A drone's packed parachute sits in this open tub under a hatch, and must leave it upwards without catching.

Heights are from the top of two wooden rails.

- The rails run fore and aft, 12 mm wide, with their centres 216 mm apart. They carry the tub.
- The pack is 164 wide, 210 long and 188 high, with all its edges rounded to 26, and weighs 2.6 kg. Its top may stand at most 75 above the rails.
- A hose and a cable pass below; the higher one's top is at -139.
- Fore and aft, frames leave 384 mm, centred roughly on the pack.
- A 6 g pull-out, with a safety factor of 1.5, presses the pack down at 9 g, 230 N. At landing the parachute is out and the tub empty.
- Rain can get in past the hatch and must not collect.
- 60 a year, -20 to 50 °C.

Pack height sets the depth. With the tub's inner floor 120 mm below the rails, the 188 mm pack stands 68 mm above them, inside the 75 allowed. Under the floor 17 mm stays free above the hose, room for the floor to sag a few millimetres at 9 g.

The floor is 172 × 218 mm, 4 mm larger than the pack on every side. The walls lean out by 4°, so the pack comes free as soon as it lifts, and the tub comes off its plug just as easily. Vacuum-formed PC-ABS, 2 mm thick, suits an open box at 60 a year. The sheet must start at about 4 mm, because forming stretches it to some 1.8 times its area. Floor and flange may stay up to 2 mm thicker than drawn; the room above the pack and under the floor allows for that. Floor edges have a 14 mm radius and upright corners 32 mm at the rim, against thinning and snagged cloth.

A 228 × 270 mm flange reaches the rails' outer edges and is bonded on. The 230 N load there is under 0.04 MPa.

A 6 mm hole in the middle of the floor drains the empty tub, but the pack lies on it and shuts it. With that hole alone, rain would stand round the pack's foot, and could freeze it in. So the floor has four more 6 mm holes in its corners, 64 mm to each side of the middle and 87 mm fore and aft of it, where the pack's rounded edges stand about 2.6 mm clear of the floor.

CAD program (FreeCAD, mm):

```python
"""Parachute tub.

The origin is the middle of the inner floor, 120 mm below the rails' tops; z is up, y aft.
TUB_FLOOR, TUB_LEVEL and the second value of UPPER_LONGERON are heights above the aircraft's chord plane, which is 112 mm below the rails' tops.
"""

import math
import FreeCAD as App
import Part
from FreeCAD import Vector

SKIN = 2
BOND = 0.07  # least glue line; the flange gets twice this, of an elastic, gap-filling adhesive that lets the tub move with heat
LONGERON = 12
UPPER_LONGERON = (108, 106)
TUB_FLOOR = -8
TUB_SIZE = (172, 218)
TUB_FLANGE = (228, 270)
TUB_DRAFT = 4
TUB_DRAIN = 6
TUB_DRAIN_PITCH = (128, 174)  # of the corner drains, which the pack's rounded edges leave open
TUB_LEVEL = UPPER_LONGERON[1] + LONGERON / 2 + 2 * BOND


def rounded_rectangle(x, y, radius, z):
    """A wire about the z axis, x and y being half its sizes."""
    i, j = x - radius, y - radius
    k = radius * math.sqrt(0.5)
    return Part.Wire([
        Part.LineSegment(Vector(-i, -y, z), Vector(i, -y, z)).toShape(),
        Part.Arc(Vector(i, -y, z), Vector(i + k, -j - k, z), Vector(x, -j, z)).toShape(),
        Part.LineSegment(Vector(x, -j, z), Vector(x, j, z)).toShape(),
        Part.Arc(Vector(x, j, z), Vector(i + k, j + k, z), Vector(i, y, z)).toShape(),
        Part.LineSegment(Vector(i, y, z), Vector(-i, y, z)).toShape(),
        Part.Arc(Vector(-i, y, z), Vector(-i - k, j + k, z), Vector(-x, j, z)).toShape(),
        Part.LineSegment(Vector(-x, j, z), Vector(-x, -j, z)).toShape(),
        Part.Arc(Vector(-x, -j, z), Vector(-i - k, -j - k, z), Vector(-i, -y, z)).toShape(),
    ])


def tub_plug(grow):
    """What the tub is formed over, about the middle of its floor, grown by a wall or not."""
    depth, lean = TUB_LEVEL + SKIN - TUB_FLOOR, math.tan(math.radians(TUB_DRAFT))
    top = depth - grow
    x = TUB_SIZE[0] / 2 + grow + top * lean
    y = TUB_SIZE[1] / 2 + grow + top * lean
    inset = depth * lean
    plug = Part.makeLoft([
        rounded_rectangle(x - inset, y - inset, 32 + grow - inset, -grow),
        rounded_rectangle(x, y, 32 + grow, top),
    ], True, True)
    plug = plug.makeFillet(14 + grow, [e for e in plug.Edges if e.CenterOfMass.z < 1 - grow])

    length, width = TUB_FLANGE[0] + 70, TUB_FLANGE[1] + 70
    plug = plug.fuse(Part.makeBox(length, width, 20, Vector(-length / 2, -width / 2, top))).removeSplitter()
    rim = [e for e in plug.Edges
           if abs(e.CenterOfMass.z - top) < 0.01
           and abs(e.CenterOfMass.x) < TUB_FLANGE[0] / 2
           and abs(e.CenterOfMass.y) < TUB_FLANGE[1] / 2]
    return plug.makeFillet(6 - grow, rim)


tub = Part.makeBox(*TUB_FLANGE, 400, Vector(-TUB_FLANGE[0] / 2, -TUB_FLANGE[1] / 2, -200))
tub = tub.common(tub_plug(SKIN))
tub = tub.cut(tub_plug(0))

drains = [(0, 0)] + [(i * TUB_DRAIN_PITCH[0] / 2, j * TUB_DRAIN_PITCH[1] / 2) for i in (-1, 1) for j in (-1, 1)]
for x, y in drains:
    tub = tub.cut(Part.makeCylinder(TUB_DRAIN / 2, 4 * SKIN, Vector(x, y, -2 * SKIN)))

result = tub.removeSplitter()
Part.show(result)
```
